One link of a small robot's track, 288,000 a year. Datum: the track's inner edge, x = 0, on the line of the pins.

- Pitch 7.5 mm. Links hinge on each other, 18° inward on the sprocket and a few degrees back.
- Pin: 1 mm steel, 41 mm long, entered from outside. Near its end it has a knurl of 1.14 mm, 2.2 mm long, then a head 1.6 mm across and 0.3 mm high. It must stay in one link, and the next must turn on it.
- Sprocket: two toothed rings, at x = 0.7 to 2.7 and 29.9 to 31.9. Teeth reach 1.9 mm past the pin line. Gaps between teeth seat 2.8 mm round bars.
- Idler: tyres at x = -0.5 to 9.5 and 25.3 to 29.3. The link must guide itself between them, with 7 mm free there, measured inward from the pin line.
- Pull 7 N, on hard floors and carpet.
- At most 50 mm wide, with a tank's look.

The link slides on steel without oil and flexes round its pins, so I mould it in acetal.

A 41 mm core for the pin's bore would be barely 1 mm thick and would bend. Only the eyes at the two edges are closed, cored by short slides. The knuckles between them are open grooves that the mould's core forms. The pin's knurl holds in the outer 1.1 mm eye; the next link turns in 1.2 mm. Chamfered mouths lead the pin in, and a recess takes its head.

The knuckles are 2.8 mm round, to seat in the sprocket. A 5 mm window gives the outer ring 1.5 mm each side, and the cleat over it clears the teeth by about 0.3 mm.

Two horns, 5 mm high, run 0.6 and 0.7 mm from the tyres. Outward they guide before the sprocket; inward both act together.

A notched bar 4.3 mm below the pin line grips the floor. Ribs of 0.8 mm join it to the knuckles without thick sections.

The model, in FreeCAD:

```python
"""Track link. x = 0 is its inner edge; y runs from its own pin to the next, and z points to the floor."""

import math

import FreeCAD as App
import Part
from FreeCAD import Vector

DRAFT = 1
TRACK_W = 44
PITCH = 7.5
PIN_D = 1
SEAT_BORE = 1.1
RUN_BORE = 1.2
RUN_Y = PITCH - (RUN_BORE - PIN_D) / 2  # the play lies on the slack side, so a taut track keeps the sprocket's pitch
PIN_HEAD_D = 1.6
PIN_HEAD_H = 0.3
PIN_SINK, EYE_CHAMFER = 0.1, 0.2  # of the head below the outer eye's end; at the eyes' mouths
KNUCKLE_R, LINK_PLAY = 1.4, 0.25
KNUCKLES = [(4.9, 8.7), (13.5, 19), (23.9, 27.3), (34.5, 38.1)]
GROUSER_L, GROUSER_H, GROUSER_W, GROUSER_RAMP = 41.3, 4.3, 1.8, 4.5
NOTCHES, NOTCH_W, NOTCH_H = (11.1, 21.4, 30.9), 2.6, 0.6
PLATE_T, STUB_L = 1, 3.3
RIB_T, RIB_H, PAD_FLARE = 0.8, 2.6, 1.1
WINDOW = (28.4, 33.4)
CLEAT_Z = (2.2, 3.3)
HORNS, HORN_H, HORN_L, HORN_T = (10.9, 23.8), 5, 3, 1.6
SWING_R = KNUCKLE_R + 0.3  # room for the neighbour's knuckle
BARS = list(zip([0] + [b + LINK_PLAY for _, b in KNUCKLES], [a - LINK_PLAY for a, _ in KNUCKLES] + [GROUSER_L]))
PIN_WAYS = [(0, SEAT_BORE, BARS), (RUN_Y, RUN_BORE, KNUCKLES)]
HEAD_SEAT = GROUSER_L - PIN_SINK - PIN_HEAD_H
MOUTHS = [(0, HEAD_SEAT, GROUSER_L, PIN_HEAD_D + PIN_SINK, PIN_HEAD_D + EYE_CHAMFER),
          (0, HEAD_SEAT - EYE_CHAMFER, HEAD_SEAT, SEAT_BORE, SEAT_BORE + EYE_CHAMFER),
          (RUN_Y, KNUCKLES[-1][1] - EYE_CHAMFER, KNUCKLES[-1][1], RUN_BORE, RUN_BORE + 2 * EYE_CHAMFER)]
GATE_X, GATE_D, GATE_RING_D, MARK_DEPTH = 18.3, 0.9, 1.4, 0.1  # the gate's pip on the grouser; it and the ejectors leave marks


def lean(length, draft=DRAFT):
    """What a wall of this length loses to draft."""
    return length * math.tan(math.radians(draft))


def rod(d, z0, z1, at):
    """A cylinder from z0 to z1."""
    return Part.makeCylinder(d / 2, z1 - z0, Vector(*at, z0))


def block(x, y, z):
    """A box between three pairs of limits."""
    return Part.makeBox(x[1] - x[0], y[1] - y[0], z[1] - z[0], Vector(x[0], y[0], z[0]))


def along_pin(y, x0, x1, r):
    """A cylinder on one of a link's two pin axes."""
    # drawn from x1 back to x0, which puts its seam at the bottom
    return Part.makeCylinder(r, x1 - x0, Vector(x1, y, 0), Vector(-1, 0, 0))


def groove(y, x0, x1, r):
    """The room of a pin that is open towards the inside of the track: round above its axis, straight below."""
    corners = [Vector(x0, y - r, 0), Vector(x0, y - r, -2 * KNUCKLE_R),
               Vector(x0, y + r, -2 * KNUCKLE_R), Vector(x0, y + r, 0)]
    arch = Part.Arc(corners[-1], Vector(x0, y, r), corners[0]).toShape()
    return Part.Face(Part.Wire(Part.makePolygon(corners).Edges + [arch])).extrude(Vector(x1 - x0, 0, 0))


def prism(points, way):
    """A closed polygon, extruded."""
    return Part.Face(Part.makePolygon(points + points[:1])).extrude(way)


def across(profile, y0, y1):
    """A profile of (x, z) points, extruded from y0 to y1."""
    return prism([Vector(x, y0, z) for x, z in profile], Vector(0, y1 - y0, 0))


def lengthwise(profile, x0, x1):
    """A profile of (y, z) points, extruded from x0 to x1."""
    return prism([Vector(x0, y, z) for y, z in profile], Vector(x1 - x0, 0, 0))


def taper(middle, base, width, height, draft):
    """A trapezoid's corners. It narrows away from its base, and hangs from it if the height is negative."""
    tip = width / 2 - lean(abs(height), draft)
    return [(middle - width / 2, base), (middle + width / 2, base),
            (middle + tip, base + height), (middle - tip, base + height)]


inside, floor = -KNUCKLE_R, PLATE_T - KNUCKLE_R
near, far = SWING_R, PITCH - SWING_R

# a tapered frame of ribs leads from the grouser to each knuckle
run, rise = (PITCH - GROUSER_W) / 2, RIB_H - KNUCKLE_R
sweep_r = (run ** 2 + rise ** 2) / (2 * rise)
half_turn = math.atan2(rise, run)
outline = [Vector(0, y, z) for y, z in [(PITCH / 2, KNUCKLE_R), (PITCH, KNUCKLE_R), (PITCH, floor),
                                        (0, floor), (0, RIB_H), (GROUSER_W / 2, RIB_H)]]
arc_middle = Vector(0, PITCH / 2 - sweep_r * math.sin(half_turn), KNUCKLE_R + sweep_r * (1 - math.cos(half_turn)))
sweep = Part.Arc(outline[-1], arc_middle, outline[0]).toShape()
envelope = Part.Face(Part.Wire(Part.makePolygon(outline).Edges + [sweep])).extrude(Vector(TRACK_W, 0, 0))
pads = []
for a, b in KNUCKLES:
    frame = [(a - PAD_FLARE, 0), (a - LINK_PLAY, 0), (a - LINK_PLAY, near), (a + RIB_T, far),
             (b - RIB_T, far), (b + LINK_PLAY, near), (b + LINK_PLAY, 0), (b + PAD_FLARE, 0),
             (b + PAD_FLARE, near), (b, far), (b, PITCH), (a, PITCH), (a, far), (a - PAD_FLARE, near)]
    pad = prism([Vector(x, y, floor) for x, y in frame], Vector(0, 0, RIB_H - floor))
    pads.append(pad.common(envelope))

grouser = across([(0, 0), (GROUSER_L, 0), (GROUSER_L, SWING_R), (GROUSER_L - GROUSER_RAMP / 2, GROUSER_H),
                  (GROUSER_RAMP / 2, GROUSER_H), (0, SWING_R)], -GROUSER_W, GROUSER_W)
grouser = grouser.makeFillet(GROUSER_RAMP, [e for e in grouser.Edges
                                            if e.BoundBox.ZMin > GROUSER_H - 0.01 and e.BoundBox.XLength < 0.01])
for x in NOTCHES:
    notch = taper(x, GROUSER_H + NOTCH_H, NOTCH_W + 2 * NOTCH_H, -2 * NOTCH_H, 30)
    grouser = grouser.cut(across(notch, -2 * GROUSER_W, 2 * GROUSER_W))
for a, b in KNUCKLES:
    grouser = grouser.cut(block((a - LINK_PLAY, b + LINK_PLAY), (-2 * GROUSER_W, 2 * GROUSER_W), (-SWING_R, SWING_R)))
grouser = grouser.common(lengthwise(taper(0, 0, GROUSER_W + 2 * lean(GROUSER_H), GROUSER_H, DRAFT), 0, GROUSER_L))

plate = block((STUB_L, TRACK_W), (near, far), (inside, floor))
plate = plate.cut(block(WINDOW, (0, PITCH), (inside, floor)))
parts = []
for a, b in BARS:
    parts.append(along_pin(0, a, b, KNUCKLE_R))
for a, b in [(STUB_L, BARS[0][1]), *BARS[1:3], (BARS[3][0], WINDOW[0]), (WINDOW[1], BARS[3][1]), (BARS[4][0], KNUCKLES[3][1] + PAD_FLARE)]:
    parts.append(block((a, b), (0, near), (inside, floor)))
for a, b in KNUCKLES:
    parts.append(along_pin(PITCH, a, b, KNUCKLE_R))
    parts.append(block((a, b), (far, PITCH), (inside, floor)))
parts += pads
parts.append(grouser)
for (_, a), (b, _) in zip(KNUCKLES[:2], KNUCKLES[1:3]):  # ties between the pads
    parts.append(block((a, b), (far - 1.5 * RIB_T, far - RIB_T / 2), (floor, KNUCKLE_R - PLATE_T / 2)))

# cleat over the sprocket window
middle, width = sum(WINDOW) / 2, WINDOW[1] - WINDOW[0]
cleat = across(taper(middle, floor, width + 2 * PLATE_T, CLEAT_Z[1] - floor, 3 * DRAFT),
               (PITCH - PLATE_T) / 2, (PITCH + PLATE_T) / 2)
parts.append(cleat.cut(across(taper(middle, floor, width, CLEAT_Z[0] - floor, 3 * DRAFT), 0, PITCH)))

for y in (near, far - RIB_T):  # gussets of the outer tab
    parts.append(across([(KNUCKLES[3][1], floor), (TRACK_W, floor), (TRACK_W, 0),
                         (KNUCKLES[3][1], KNUCKLE_R - PLATE_T / 2)], y, y + RIB_T))
parts.append(block((TRACK_W - RIB_T, TRACK_W), (near, far), (floor, 0)))  # the tab's rim
for x in HORNS:
    blade = lengthwise(taper(PITCH / 2, inside, HORN_L, -HORN_H, 4 * DRAFT), x - HORN_T, x + HORN_T)
    blade = blade.makeFillet(HORN_L / 4, [e for e in blade.Edges
                                          if e.BoundBox.ZMax < inside - HORN_H + 0.01 and e.BoundBox.YLength < 0.01])
    parts.append(blade.common(across(taper(x, inside, HORN_T, -HORN_H, 3 * DRAFT), 0, PITCH)))
link = plate.multiFuse(parts)

for a, b in (KNUCKLES[0], KNUCKLES[1], KNUCKLES[3]):  # ejector marks
    link = link.cut(rod(2.4, inside, inside + MARK_DEPTH, ((a + b) / 2, PITCH / 2)))
gate_ring = rod(GATE_RING_D, GROUSER_H - MARK_DEPTH, GROUSER_H, (GATE_X, 0))
link = link.cut(gate_ring.cut(rod(GATE_D, GROUSER_H - MARK_DEPTH, GROUSER_H, (GATE_X, 0))))
for y, bore, spans in PIN_WAYS:  # closed eyes at the edges, open grooves between them
    for a, b in spans:
        way = groove if (a, b) in spans[1:-1] else along_pin
        link = link.cut(way(y, a - LINK_PLAY / 2, b + LINK_PLAY / 2, bore / 2))
for y, x0, x1, d0, d1 in MOUTHS:
    link = link.cut(Part.makeCone(d0 / 2, d1 / 2, x1 - x0, Vector(x0, y, 0), Vector(1, 0, 0)))

result = link.removeSplitter()
Part.show(result)
```
